A motor beside a robot's arm turns a hollow shaft through a toothed belt. This is the wheel on the shaft.

- Datum: the shaft's end. The shaft is 25 mm outside and carries a 2 × 2 × 10 mm key centred 17 mm from the end, standing 0.8 mm proud.
- The belt is HTD with 5 mm pitch, 9 mm wide and 385 mm long. Motor and shaft are nominally 112.5 mm apart and turn at the same speed. The belt's middle lies 5.5 mm in from the shaft's end.
- A second shaft, 18 mm thick, passes through and out beyond the end, turning separately.
- Another pulley begins 5.5 mm beyond the end. A bearing's circlip lies 27.5 mm in from it, inside a 37 mm housing bore whose end face lies 24.5 mm in.
- Torque: up to 4 Nm, reversing. The belt must not wander off.
- 1,500 a year.

Equal speeds and the given belt fix the tooth count: 385 − 2 × 112.5 = 160 mm is left for two half turns, so 160 / 5 = 32 teeth. The outside diameter is then 49.8 mm. At 4 Nm the belt pulls with about 157 N.

The teeth are 11 mm wide for a 9 mm belt. One flange is turned in one piece with the wheel. The other would block the cutter, so it is a separate ring pressed onto a 40 mm spigot after the teeth are milled. The spigot is 2.5 mm long and leaves 3 mm to the next pulley.

The bore is 25 mm for 22 mm, then narrows to 22. The shaft's end stops on that step, which sets the belt line, and the inner shaft still has 2 mm all round. An M4 set screw bears on the key through a 7 mm hub wall. Free-cutting steel suits this much turning, milling and broaching.

The model, in build123d:

```python
"""A4 pulley."""

import math
from typing import NamedTuple
from build123d import *

class Bores(NamedTuple):
    """Like holes, sunk from a face that looks toward side. Spots are (y, z), (x, z) or (x, y)."""
    side: str
    face: float
    spots: list
    d: float
    depth: float
    kind: str = "drilled"  # drilled (through), tapped, tapped through, reamed, milled, or seat (bored, with a lead-in)
    fine: float = 0  # a thread's pitch, where it is finer than the usual one


class Key(NamedTuple):
    """DIN 6885 A, with the depths of its seat in the shaft and of its way in the hub."""
    width: float
    height: float
    length: float
    seat: float
    way: float


class Motor(NamedTuple):
    square: float
    length: float
    pilot: float
    spigot: float
    circle: float
    screw: float
    flange: float
    shaft: float
    shaft_length: float
    key: Key
    cap: list  # steps of the resolver cover: diameter, height


class Belt(NamedTuple):
    """A toothed belt's width, and its pulleys with their grooves."""
    width: float
    teeth: int
    face: float
    pitch_line: float
    depth: float
    floor: float
    flare: float
    root_r: float
    tip_r: float
    spigot: tuple  # for a pulley's second flange: diameter, length


def polar(r, angle, centre=(0, 0)):
    return centre[0] + r * math.cos(math.radians(angle)), centre[1] + r * math.sin(math.radians(angle))


def mirrored(half):
    return half + [(u, -v, *r) for u, v, *r in half[::-1]]


PITCH = {3: 0.5, 4: 0.7, 5: 0.8, 6: 1, 8: 1.25, 10: 1.5, 12: 1.75, 16: 1.5, 20: 1.5, 25: 1.5, 32: 1.5}
LEAD_IN = 0.5
WRIST_KEY = Key(5, 5, 20, 3, 2.3)
SMALL_KEY = Key(2, 2, 10, 1.2, 1)
WRIST_MOTOR = Motor(72, 165, 60, 2.5, 75, 5, 9, 14, 30, WRIST_KEY, [(56, 10)])
ARM_BELT = Belt(9, 32, 11, 0.57, 2.2, 2.9, 6, 1.5, 0.5, (40, 2.5))
BELT_PITCH = 5
PULLEY_RIM = 1.5
PULLEY_LENGTH = 22
SET_SCREW_AT = 17
HUB_WALL = 7
A4_TUBE = (28, 20, 25)


def pulley_d(belt):
    return round(belt.teeth * BELT_PITCH / math.pi - 2 * belt.pitch_line, 2)


WAY = {"X": Vector(1, 0, 0), "Y": Vector(0, 1, 0), "Z": Vector(0, 0, 1)}


def sign(side):
    return -1 if side[0] == "-" else 1


def point(axis, at, spot=(0, 0)):
    u, v = spot
    return Vector({"X": (at, u, v), "Y": (u, at, v), "Z": (u, v, at)}[axis[-1]])


def on(side, at, spot=(0, 0), spin=0):
    """A place on a face, with its z toward side."""
    return Plane(point(side, at, spot), x_dir=WAY["Y" if side[-1] == "X" else "X"], z_dir=WAY[side[-1]] * sign(side)).location * Rot(0, 0, spin)


def cornered(corners):
    """The face inside corners (u, v) or (u, v, radius)."""
    face = Face(Wire.make_polygon([c[:2] for c in corners]))
    for c in corners:
        if len(c) > 2 and c[2]:
            face = face.fillet_2d(c[2], [face.vertices().sort_by_distance((*c[:2], 0))[0]])
    return face if face.normal_at().Z > 0 else -face


def block(x, y, z, mode=Mode.ADD):
    with Locations((sum(x) / 2, sum(y) / 2, sum(z) / 2)):
        Box(abs(x[1] - x[0]), abs(y[1] - y[0]), abs(z[1] - z[0]), mode=mode)


def turned(profile, place=Location(), mode=Mode.ADD):
    """A closed profile of (diameter, z) or (diameter, z, radius), revolved about the place's z."""
    face = place * (Plane.XZ * cornered([(p[0] / 2, *p[1:]) for p in profile]))
    revolve(face, Axis.Z.located(place), mode=mode)


def stepped(start, steps, lead=LEAD_IN):
    """The line of a shaft (or, with a negative lead, a bore) from start through steps (diameter, up to), chamfered at both ends."""
    line = [p for (d, z), z0 in zip(steps, [start] + [s[1] for s in steps]) for p in ((d, z0), (d, z))]
    (d0, z0), (d1, z1) = line[0], line[-1]
    return [(d0 - 2 * lead, z0), (d0, z0 + abs(lead)), *line[1:-1], (d1, z1 - abs(lead)), (d1 - 2 * lead, z1)]


def spindle(outside, inside=None):
    turned(outside + (inside[::-1] if inside else [(0, outside[-1][1]), (0, outside[0][1])]))


def sink(*patterns):
    """Holes. A tapped one has its core drilled three pitches deeper; a seat has its lead-in."""
    for b in patterns:
        profile = [(0, 0), (b.d, 0), (b.d, -b.depth), (0, -b.depth)]
        if b.kind == "seat":
            profile[1:2] = [(b.d + 2 * LEAD_IN, 0), (b.d, -LEAD_IN)]
        if b.kind in ("tapped", "reamed"):
            pitch = b.fine or PITCH.get(b.d)
            core, more = (b.d - pitch, 3 * pitch) if b.kind == "tapped" else (b.d - 0.25, 1)
            profile[-1:] = [(core, -b.depth), (core, -b.depth - more), (0, -b.depth - more - core * 0.18)]
        hole = Solid.revolve(Plane.XZ * cornered([(d / 2, z) for d, z in profile]), 360, Axis.Z)
        with Locations(*[on(b.side, b.face, spot) for spot in b.spots]):
            add(hole, mode=Mode.SUBTRACT)


def keyway(key, d, z0, z1):
    block((0, d / 2 + key.way), (-key.width / 2, key.width / 2), (z0, z1), Mode.SUBTRACT)


def groove_outline(belt):
    """One tooth gap, on +x: a flat floor, flared flanks, and radii at root and tip."""
    r, flare = pulley_d(belt) / 2, math.radians(belt.flare)
    root = (r - belt.depth, belt.floor / 2)
    along = root[0] * math.cos(flare) + root[1] * math.sin(flare)
    tip = polar(math.sqrt(along ** 2 + r ** 2 - math.hypot(*root) ** 2) - along, belt.flare, root)
    land = polar(belt.tip_r * math.tan(math.pi / 4 - flare / 2) + 0.1, 90 + math.degrees(math.atan2(tip[1], tip[0])), tip)
    return cornered(mirrored([(r + 3, land[1]), land, (*tip, belt.tip_r), (*root, belt.root_r)]))


def grooves(belt, z):
    groove = Solid.extrude(Pos(0, 0, z) * groove_outline(belt), (0, 0, belt.face))
    with PolarLocations(0, belt.teeth, 180 / belt.teeth):
        add(groove, mode=Mode.SUBTRACT)


def set_screw_hole(outside, bore, z):
    return Bores("+X", outside / 2, [(0, z)], 4, (outside - bore) / 2 + 1, "tapped through")


def hub_key(bore):
    """The tubes' thin walls take only the small key."""
    return WRIST_KEY if bore == WRIST_MOTOR.shaft else SMALL_KEY


belt = ARM_BELT
bore = A4_TUBE[2]
nose = ARM_BELT.spigot
before = [(A4_TUBE[2] - 3, 0)]

start, d = -nose[1] if nose else 0, pulley_d(belt)
with BuildPart() as part:
    spindle(stepped(start, [*([(nose[0], 0)] if nose else []), (d, belt.face), (d + 5, belt.face + PULLEY_RIM), (bore + 2 * HUB_WALL, PULLEY_LENGTH)]),
            stepped(start, [*before, (bore, PULLEY_LENGTH)], -0.3))
    grooves(belt, 0)
    keyway(hub_key(bore), bore, start, PULLEY_LENGTH)
    sink(set_screw_hole(bore + 2 * HUB_WALL, bore, SET_SCREW_AT))

result = part.part
```
